- The outer half of a toy cat's right foreleg, the side that everyone sees.
- Datum: the shoulder axis, with y rearward, z up, and x outward from the cat's mid-plane.
- The inner half meets it on a plane through x 34 at z 0, leaning 6 degrees outward toward the paw. It has three screw tubes at (y, z) = (-17.5, -52.3), (-3.5, -55.1) and (-2, -13.4). Each ends in a 5.2 mm recess whose floor is 2 mm inside the seam, for a 2.3 x 8 screw through a 1.5 mm floor.
- A sole pad is trapped between the halves at y -9, z -62.1. Its stem is 2.8 by 6.8 mm, its gap for the wall 1.66 mm; the sole tilts 6 degrees.
- After the halves are joined, a spring and a cup up to 14 mm across go in from outside along the shoulder axis.
- A cap, 20.8 mm across, then covers that way in. Its axis passes x 41.6 and tilts 12 degrees upward.
- Loads: 8 N by hand at the paw, drops from 850 mm.
- 100,000 a year.

The spring and cup decide the top of this shell. It has a conical opening, about 17 mm wide inside the wall, so the 14 mm cup passes. The cone seats the cap and a small nose keys it. Its sides open at 14 degrees, 2 more than the cap's tilt, so the tool can still draw it.

ABS, 1.5 mm thick, suits a visible shell that gets dropped. The tool parts on the leaning seam and needs no slide.

Three 5 mm bosses reach 2 mm past the seam into the recesses of the inner half, which lines the shells up before a screw goes in. A pilot 7.5 mm deep is enough for 6.5 mm of screw, and the upper boss has that. In the paw it would be too shallow for the look of it: 4 to 6 mm of solid plastic, 5 mm across, would be left between each pilot and the face, and the 1.5 mm wall would show sink marks there. So the pilot at y -17.5 goes 11.5 mm deep and the one at y -3.5 goes 9.5 mm deep, which leaves about 2 mm at the face.

The sole has half of a 3 by 7 mm slot in a 1.5 mm wall, so the pad is caught when the halves close. A bevel runs round the lower 5 mm of the paw. Grooves 0.42 mm deep draw a ring and a panel on the outside.

The model, in CadQuery:

```python
"""Right foreleg outer. It lies on the cat's right, so outward is -x here: the brief's x with its sign turned."""

import math
import cadquery as cq

WALL = 1.5
DRAFT = 0.7
GROOVE_W, GROOVE_DEPTH = 0.5, 0.42
PILOT_D = 1.8
LONG_SCREW = 8
BOSS_D = 5
TUBE_FLOOR = 1.5
TIP_ROOM = 1  # of a pilot hole beyond its screw
LONG_GRIP = LONG_SCREW - TUBE_FLOOR + TIP_ROOM
SPLAY, FORE_X = 6, 34  # each leg is two shells; their seam runs down its front and back
FORE = [(13.3, 32.6, 32.6, 0.5, 0.5, 0.04, 0.04), (10.5, 29.5, 37.6, -7.8, 8.8, 0.05, 0.05), (3, 28.7, 41, -13, 13.4, 0.07, 0.07),
        (-7, 28.8, 42.5, -13.2, 11.3, 0.06, 0.07), (-17, 29.8, 42.6, -12.8, 5, 0.04, 0.05), (-27, 30.4, 43.3, -15.3, 1.2, 0.04, 0.04),
        (-37, 30, 45.7, -19, -0.4, 0.04, 0.04), (-46, 29.2, 48.6, -23.4, 0, 0.05, 0.04), (-53, 28.4, 51.3, -27.2, 1, 0.06, 0.06),
        (-58, 28.2, 52.2, -27.8, 2, 0.07, 0.07), (-64, 28.9, 51.8, -26.2, 2.8, 0.08, 0.08)]
PAD_STEM = (3, 7)
SOLE, SOLE_TILT, BAND = (-9, -62.1), 6, (5, 12)
SCREWS = [(-17.5, -52.3), (-3.5, -55.1), (-2, -13.4)]
CAP_X, CAP_TILT = 41.6, 12
# pilots: depth of each screw's hole; in the forepaw they run on toward the face, against sink marks
PILOTS = [11.5, 9.5, LONG_GRIP]
FORE_RING, FORE_PANEL = ((-18, -24.6), (5, -21.4)), [(-22, -27.6), (-8.5, -29.6), (-10.5, -43.2), (-28, -43.6)]
CAP_SEAT, CAP_KEY = (7.3, -6), (-2.4, -7)  # radius and height of the cone's small end; the nose that keys it


def slope(degrees):
    return math.tan(math.radians(degrees))


def polar(centre, radius, degrees):
    return centre[0] + radius * math.cos(math.radians(degrees)), centre[1] + radius * math.sin(math.radians(degrees))


def heading(a, b):
    return math.degrees(math.atan2(b[1] - a[1], b[0] - a[0]))


def distances(points):
    """How far along their polyline the points lie."""
    run = [0.0]
    for a, b in zip(points, points[1:]):
        run.append(run[-1] + math.dist(a, b))
    return run


def eased(values, level=(False, False)):
    """A cubic curve through the values, as a function of their number. A level end has no slope."""
    m = [0.0] * len(values)
    for _ in range(25):
        m[0] = 0 if level[0] else (3 * (values[1] - values[0]) - m[1]) / 2
        for i in range(1, len(m) - 1):
            m[i] = (3 * (values[i + 1] - values[i - 1]) - m[i - 1] - m[i + 1]) / 4
        m[-1] = 0 if level[1] else (3 * (values[-1] - values[-2]) - m[-2]) / 2

    def at(place):
        i = min(int(place), len(m) - 2)
        t = place - i
        return (1 + 2 * t) * (1 - t) ** 2 * values[i] + t * (1 - t) ** 2 * m[i] + t * t * (3 - 2 * t) * values[i + 1] + t * t * (t - 1) * m[i + 1]
    return at


def shifted(points, by, closed=False):
    """The points moved sideways, to the right of their direction."""
    n = len(points)
    near = [(points[i - 1], points[(i + 1) % n]) if closed else (points[max(i - 1, 0)], points[min(i + 1, n - 1)]) for i in range(n)]
    return [polar(p, by, heading(a, b) - 90) for p, (a, b) in zip(points, near)]


def spline(points, spacing, z=0.0, closed=False):
    chords = [*spacing, *(spacing[:1] if closed else ())]
    return cq.Edge.makeSpline([cq.Vector(*p, z) for p in points], periodic=closed, parameters=distances(chords))


def loop(points, grow=0.0):
    """Outline maker: a smooth closed curve through clockwise points."""
    return lambda more, z: cq.Wire.assembleEdges([spline(shifted(points, -grow - more, True), points, z, True)])


def belt(circles, grow=0.0):
    """Outline maker: a band drawn tight round circles (centre, radius), listed anticlockwise."""
    def make(more, z):
        ways = [heading(a, b) - math.degrees(math.acos((ra - rb) / math.dist(a, b))) for (a, ra), (b, rb) in zip(circles, circles[1:] + circles[:1])]
        edges = []
        for i, (centre, radius) in enumerate(circles):
            after, r = circles[(i + 1) % len(circles)], radius + grow + more
            start, end = ways[i - 1], ways[i - 1] + (ways[i] - ways[i - 1]) % 360
            edges.append(cq.Edge.makeThreePointArc(*(cq.Vector(*polar(centre, r, a), z) for a in (start, (start + end) / 2, end))))
            edges.append(cq.Edge.makeLine(cq.Vector(*polar(centre, r, end), z),
                                          cq.Vector(*polar(after[0], after[1] + grow + more, end), z)))
        return cq.Wire.assembleEdges(edges)
    return make


def prism(outline, tip, root, draft=DRAFT):
    """The outline at height tip, growing by the draft toward root."""
    return cq.Solid.makeLoft([outline(0, tip), outline(abs(root - tip) * slope(draft), root)], True)


def peg(at, tip, root, d, draft=DRAFT):
    """A round peg or hole along x, of diameter d at x = tip, growing by the draft toward root."""
    length = abs(root - tip)
    return cq.Solid.makeCone(d / 2, d / 2 + length * slope(draft), length, cq.Vector(tip, *at), cq.Vector(root - tip, 0, 0))


def pilot(at, mouth, end):
    """The cored hole for a tapping screw; it has its size 3 mm under the mouth."""
    return peg(at, end, mouth, PILOT_D - 2 * (abs(end - mouth) - 3) * slope(0.6), 0.6)


def stroke(points, width=GROOVE_W):
    """A narrow band along a smooth curve."""
    left, right = shifted(points, -width / 2), shifted(points, width / 2)
    return cq.Wire.assembleEdges([
        spline(right, points), cq.Edge.makeLine(cq.Vector(*right[-1]), cq.Vector(*left[-1])),
        spline(left[::-1], points[::-1]), cq.Edge.makeLine(cq.Vector(*left[0]), cq.Vector(*right[0]))])


def sections(rows, ends, seam, points=32):
    """Rings of points through rows (s, u0, u, u1, v0, v, v1, fullness on the v0 side and on the v1 side); an end marked True closes to a dome."""
    middles = [eased([r[k] for r in rows], ends) for k in (0, 2, 5, 7, 8)]
    reaches = [eased([abs(r[k] - r[mid]) for r in rows]) for k, mid in ((1, 2), (3, 2), (4, 5), (6, 5))]
    first, last, count = 0.14 * ends[0], len(rows) - 1 - 0.14 * ends[1], 2 * len(rows)
    rings = []
    for i in range(count):
        s, u, v, k0, k1, u0, u1, v0, v1 = (f(first + (last - first) * i / (count - 1)) for f in middles + reaches)
        fine = []
        for j in range(361):
            a = math.radians(seam + j)
            c, n = math.cos(a), math.sin(a)
            full = 1 + (k1 if n > 0 else k0) * (2 * c * n) ** 2
            fine.append((u + (u1 if c > 0 else u0) * c * full, v + (v1 if n > 0 else v0) * n * full))
        run = distances(fine)
        ring = []
        for k in range(points):
            d = run[-1] * k / points
            j = max(q for q, reached in enumerate(run) if reached <= d)
            t = (d - run[j]) / (run[j + 1] - run[j])
            ring.append((s, *(a + (b - a) * t for a, b in zip(fine[j], fine[j + 1]))))
        rings.append(ring)
    return rings


def lofted(rings, offset):
    """The solid through rings of points, domed at the first, with its skin moved outward by offset."""
    rings, n = [[cq.Vector(*p) for p in ring] for ring in rings], len(rings[0])
    padded = [rings[0][n // 2:] + rings[0][:n // 2], *rings, rings[-1]]

    def middle(ring):
        return sum(ring, cq.Vector()) / n

    def normal(i, j):
        before, ring, after = padded[i:i + 3]
        way = (ring[j] - before[j]).normalized()
        if after is not ring:
            way = way + (after[j] - ring[j]).normalized()
        return way.cross(ring[(j + 1) % n] - ring[j - 1]).normalized()

    waist = len(rings) // 2
    outward = math.copysign(offset, normal(waist, 0).dot(rings[waist][0] - middle(rings[waist])) * offset)
    moved = [[p + normal(i, j) * outward for j, p in enumerate(ring)] for i, ring in enumerate(rings)]
    for i in (0, -1):
        flat = (rings[i][0] - rings[i][n // 2]).cross(rings[i][n // 4] - rings[i][-n // 4]).normalized()
        centre = middle(moved[i])
        moved[i] = [p - flat * (p - centre).dot(flat) for p in moved[i]]
    return cq.Solid.makeLoft([
        cq.Wire.assembleEdges([cq.Edge.makeSpline(ring, periodic=True, parameters=[float(k) for k in range(n + 1)])])
        for ring in moved])


def leg_seam(z):
    """Where the two shells of a leg meet: x at height z."""
    return FORE_X - z * slope(SPLAY)


def leg(offset=0.0):
    rows = [(z, front, (front + back) / 2, back, x0, x0 if x0 == x1 else leg_seam(z), x1, k0, k1)
            for z, x0, x1, front, back, k0, k1 in FORE]
    return lofted([[(x, y, z) for z, y, x in ring] for ring in sections(rows, (True, False), -90, 24)], offset)


def sole_frame():
    """A left leg's sole, at the stem of its pad."""
    y, z = SOLE
    return cq.Location((leg_seam(z), y, z), (1, 0, 0), -SOLE_TILT)


def under(z):
    """All below a height over the sole; it rises to both sides, for the draft."""
    rise = z + 25 * slope(DRAFT)
    return (
        cq.Workplane("XZ", origin=(0, 40, 0))
        .polyline([(0, z), (-25, rise), (-25, z - 15), (25, z - 15), (25, rise)])
        .close()
        .extrude(80)
        .val()
        .moved(sole_frame())
    )


def round_paw(offset=0.0):
    """What the bevel takes off the edge of a paw."""
    height, lean = BAND
    above = cq.Workplane("XY", origin=(0, 0, height)).rect(200, 200).extrude(100).val()
    upper = leg().moved(sole_frame().inverse).intersect(above)
    crease = cq.Workplane(obj=upper).faces("<Z").val().outerWire()
    rim = sorted(((p.x, p.y) for p in crease.positions([k / 24 for k in range(24)])), key=lambda p: (60 - heading((0, 0), p)) % 360)
    cone = prism(loop(rim, offset - (height + 1) * slope(lean)), -1, height + 3, lean)
    return (
        cq.Workplane("XY", origin=(0, 0, -0.5))
        .rect(50, 80)
        .extrude(height + 3)
        .cut(cone)
        .val()
        .moved(sole_frame())
    )


def pad_slot():
    return cq.Workplane("XY", origin=(0, 0, -1)).rect(*PAD_STEM).extrude(WALL + 1.3).val().moved(sole_frame())


def leg_joint(z):
    """Where the outer shell's boss meets the inner shell's tube."""
    return leg_seam(z) - 2


def cap_seat(grow=0.0):
    """The keyed cone by which a cap sits in its leg, in the cap's frame. It is wider than the cap leans, so that both moulds draw."""
    return prism(belt([((0, 0), CAP_SEAT[0]), (CAP_KEY, 1)], grow), CAP_SEAT[1], 2, CAP_TILT + 2)


def cap_place():
    return cq.Location(cq.Plane(origin=(CAP_X, 0, 0), xDir=(0, 1, 0), normal=(1, 0, slope(CAP_TILT))))


def leg_lines():
    """The grooves' outlines, drawn straight out along x."""
    corners = cq.Wire.makePolygon([cq.Vector(*p) for p in FORE_PANEL], close=True)
    panel = corners.fillet2D(1.5, sorted(corners.Vertices(), key=lambda v: v.X)[-2:])
    out = cq.Vector(0, 0, 40)
    lines = [cq.Solid.extrudeLinear(stroke(list(FORE_RING)), [], out),
             cq.Solid.extrudeLinear(panel.offset2D(GROOVE_W / 2)[0], panel.offset2D(-GROOVE_W / 2), out)]
    side = cq.Location(cq.Plane(origin=(20, 0, 0), xDir=(0, 1, 0), normal=(1, 0, 0)))
    return cq.Compound.makeCompound([line.moved(side) for line in lines])


def leg_shell():
    """The outer shell of a left leg."""
    joints = [(at, leg_joint(at[1])) for at in SCREWS]
    outside = (
        cq.Workplane(cq.Plane(origin=(FORE_X, 0, 0), xDir=(0, 1, 0), normal=(1, 0, slope(SPLAY))))
        .rect(200, 200)
        .extrude(60)
    )
    hollow = cq.Workplane(obj=leg(-WALL)).cut(under(WALL)).cut(round_paw(-WALL))
    bosses = cq.Compound.makeCompound([peg(at, x, 60, BOSS_D) for at, x in joints]).intersect(leg(-WALL + 0.4))

    shell = cq.Workplane(obj=leg()).cut(under(0)).intersect(outside).cut(hollow).union(bosses)
    for (at, x), depth in zip(joints, PILOTS):
        shell = shell.cut(pilot(at, x, x + depth))
    return (
        shell.cut(cap_seat(0.06).moved(cap_place()))
        .cut(round_paw())
        .cut(pad_slot())
        .cut(leg_lines().cut(leg(-GROOVE_DEPTH)))
    )


result = leg_shell().mirror("YZ")
```
